A slider that tensions a robot's track runs between two of these, one above and one below, alike. Distances are forward from the robot's middle, in mm.

- They bridge two 6 mm steel side plates, 70 apart inside, and are welded into slots 30.3 x 5.3 at 451 and 515. Stitch welds along their outer faces, away from the slider, also join them to the plates.
- The slider is 66 wide. Its rear end moves between 405 and 472.
- A screw head 10 across stands up from the slider, 24 to one side of the middle. It is at 500 at rest and moves 40 back. The upper guide must stop it 27 forward, so that the slider can't fall out.
- Up to 3 kN presses on the lower guide's front end.
- Room from 405 to 590.
- Mud and water reach the sliding face, where paint would wear off. 240 a year.

The sliding face has to stay bare in wet mud, so I choose stainless 304, which can still be welded to the side plates. It is laser-cut from 5 mm plate, 155 mm long, from 420 to 575.

Four tabs locate it in the plates' slots. They are 5 mm deep in 6 mm plates, which leaves a 1 mm recess for the plug weld.

The slot for the screw head is 11.5 mm wide. Its front end lies at 532, where the head arrives after 27 mm. At the rear it leaves 0.75 mm beyond the head's full travel. In the lower guide the same slot lets mud out, so one piece serves both places.

The slot stops 43 mm short of the front end, where the load is. The tabs end at 530, so the stitch welds must run on to the front end and hold it to both plates. Spread across the 70 mm span, 3 kN gives 26 N m and about 147 MPa there, below the roughly 210 at which 304 yields.

The part in CadQuery (millimetres):

```python
"""Slider guide."""

import cadquery as cq

PLATE_IN = 35
SLIDE = 40
ADVANCE = 27
CATCH_AT = (24, 500)
CATCH_HEAD = 10
CATCH_SLOT = 11.5
GUIDE_T = 5
GUIDE_Y = (420, 575)
GUIDE_TABS = (451, 515)
TAB_L = 30
TAB_H = 5

ends = -SLIDE - CATCH_SLOT / 2, ADVANCE + CATCH_HEAD / 2

guide = (
    cq.Workplane("XY")
    .center(0, sum(GUIDE_Y) / 2)
    .rect(2 * PLATE_IN, GUIDE_Y[1] - GUIDE_Y[0])
    .extrude(GUIDE_T)
)
tabs = (
    cq.Workplane("XY")
    .pushPoints([(0, y) for y in GUIDE_TABS])
    .rect(2 * (PLATE_IN + TAB_H), TAB_L)
    .extrude(GUIDE_T)
)
slot = (
    cq.Workplane("XY")
    .center(CATCH_AT[0], CATCH_AT[1] + sum(ends) / 2)
    .slot2D(ends[1] - ends[0], CATCH_SLOT, 90)
    .extrude(GUIDE_T)
)

result = guide.union(tabs).cut(slot)  # in the lower guide it lets mud out
```
